The single key of a waterproof pocket meter is a rubber diaphragm. A loose piece behind it must carry the thumb's push to a switch on the circuit board. Heights are in mm above the switch's stem at rest, on the key's axis.

- Switch: stem 3.5 across, standing 0.8 above a 6 × 6 case. It clicks at 2.5 N and bottoms after 0.25.
- Diaphragm: inner face at 2.55. The recess under it narrows from 8.2 to 7.5 across at that face.
- Housing: a round hole, 8.2 across, from 0.7 to 1.8, is the only guide.
- Leave 0.2 of free play, so that the rubber does not rest on the switch. Full travel is then 0.45.
- Thumb force up to 5 N, often off centre.
- The piece stays dry, at 0 to 50 °C.
- Quantity: 30,000 a year.

The height follows from the gap: 2.55 − 0.2 = 2.35 mm. The piece is a small disc, injection moulded in ABS. At 5 N its 3.5 mm end face carries 5 / 9.6 = 0.5 N/mm², which is little for this plastic.

The rim is 7.8 mm across, 0.2 mm clear of the hole all round, so it slides without a fitted bearing. At least 0.8 mm of its straight band stays in the hole through the whole stroke.

Both ends slope back by 0.6 mm from a 3.5 mm flat. On the outside, a square edge 7.8 mm across would strike the diaphragm's recess, which narrows to 7.5 mm. On the inside, the flat matches the stem, and the rim is still 1.15 mm above the switch's case when the stem bottoms, so an off-centre push meets the stem first. With both ends alike, it can be dropped in either way up.

CAD program (CadQuery, mm):

```python
"""Key plunger. Heights count from its inner end, which lies 0.2 above the switch's stem when the outer end touches the diaphragm."""

import cadquery as cq

DEPTH = 24.6
FILM = 0.254  # stock gauge, 10 mil
RECESS = 0.2
KEY_RISE = 0.35
KEY_WEB = 0.85
PLUNGER_D = 7.8
PLUNGER_CROWN = 0.6
KEY_PLAY = 0.2
CELL_Y = 2.7
TUBE_D = 13.4
BOARD_T = 1
SWITCH_H = 4.3
SWITCH_STEM_D = 3.5
SEAT = DEPTH / 2 - RECESS
BOARD_Y = CELL_Y - TUBE_D / 2
KEY_TOP = FILM + KEY_RISE
PLUNGER_H = SEAT + KEY_TOP - KEY_WEB + BOARD_Y - BOARD_T - SWITCH_H - KEY_PLAY


def turned(*profile):
    """A solid of revolution through points (r, z)."""
    return cq.Workplane("XZ").polyline(profile).close().revolve(360, (0, 0, 0), (0, 1, 0))


flat, rim = SWITCH_STEM_D / 2, PLUNGER_D / 2

result = turned(
    (0, 0),
    (flat, 0),
    (rim, PLUNGER_CROWN),
    (rim, PLUNGER_H - PLUNGER_CROWN),
    (flat, PLUNGER_H),
    (0, PLUNGER_H),
)
```
